A robot's connecting link pivots in a fork on two tapered roller bearings. A pin enters from one side; this part completes the pivot on the other side and clamps the bearings' inner rings. 600 a year are needed, two per arm.

Positions in mm from the link's mid-plane, along the pin:
- Inner bearing ring: 45 bore, outer face at 24. The part presses on it.
- Lip seal for a 55 shaft: from 24 to 32, its lip facing outward.
- Fork cheek: 55 bore, from 35 to 63.
- Pin: 45 diameter, ends at 40 with a 3.5 chamfer, with an M12 thread on its axis for a class 12.9 cap screw.
- Nothing may stand out beyond 65.
- Load: 56 kN across the pin at this cheek, while the link swings.
- Surroundings: grease inside, dust and splashes outside.

One turned piece can bridge pin and fork, carry the seal and press on the bearing. Its outside is 55 mm less 0.03, so it slides through the cheek as the screw draws it in. A 1.5 mm chamfer gets it under the seal's lip.

The bore takes the pin from 24 to 40 and ends at 42. Those 2 mm make sure that the sleeve meets the bearing ring before the pin's end. An 8 mm web then carries the screw, whose head lies in a 20 mm counterbore, 13 deep. The end finishes flush with the fork at 63.

At 56 kN the pin presses on the bore, less the chamfers of both, with 56,000 / (12 x 45) = 104 MPa. The wall there is only 5 mm, so I choose 42CrMo4 rather than mild steel. It is turned from bar, and only the exposed end is painted.

The part in FreeCAD (millimetres):

```python
"""Link sleeve."""

import FreeCAD as App
import Part
from FreeCAD import Vector

SLIP = 0.03
CLEARANCE = {3: 3.4, 4: 4.5, 5: 5.5, 6: 6.6, 8: 9, 10: 11, 12: 13.5, 16: 17.5}
COUNTERBORE = {5: 9.5, 6: 11, 8: 14, 10: 17.5, 12: 20, 16: 26}

CLEVIS_FACE = 63
EYE_FACE = 32
LINK_BEARING = (45, 75, 20)
LINK_SEAL = (55, 75, 8)

LINK_RINGS = EYE_FACE - LINK_SEAL[2]
SEAL_LEAD = 1.5  # under the seals' lips, which point outward so that fresh grease drives the old out

edge = 0.5
outside = (LINK_SEAL[0] - SLIP) / 2
seat = (LINK_BEARING[0] + SLIP) / 2
hole = CLEARANCE[12] / 2
counterbore = COUNTERBORE[12] / 2

# Half section: radius, z
section = [
    (outside - SEAL_LEAD, LINK_RINGS),
    (outside, LINK_RINGS + SEAL_LEAD),
    (outside, CLEVIS_FACE - SEAL_LEAD),
    (outside - SEAL_LEAD, CLEVIS_FACE),
    (counterbore + edge, CLEVIS_FACE),
    (counterbore, CLEVIS_FACE - edge),
    (counterbore, 50),
    (hole + edge, 50),
    (hole, 50 - edge),
    (hole, 42 + edge),
    (hole + edge, 42),
    (seat, 42),
    (seat, LINK_RINGS + edge),
    (seat + edge, LINK_RINGS),
]
points = [Vector(r, 0, z) for r, z in section]
profile = Part.Face(Part.makePolygon(points + points[:1]))

result = profile.revolve(Vector(0, 0, 0), Vector(0, 0, 1), 360)
Part.show(result)
```
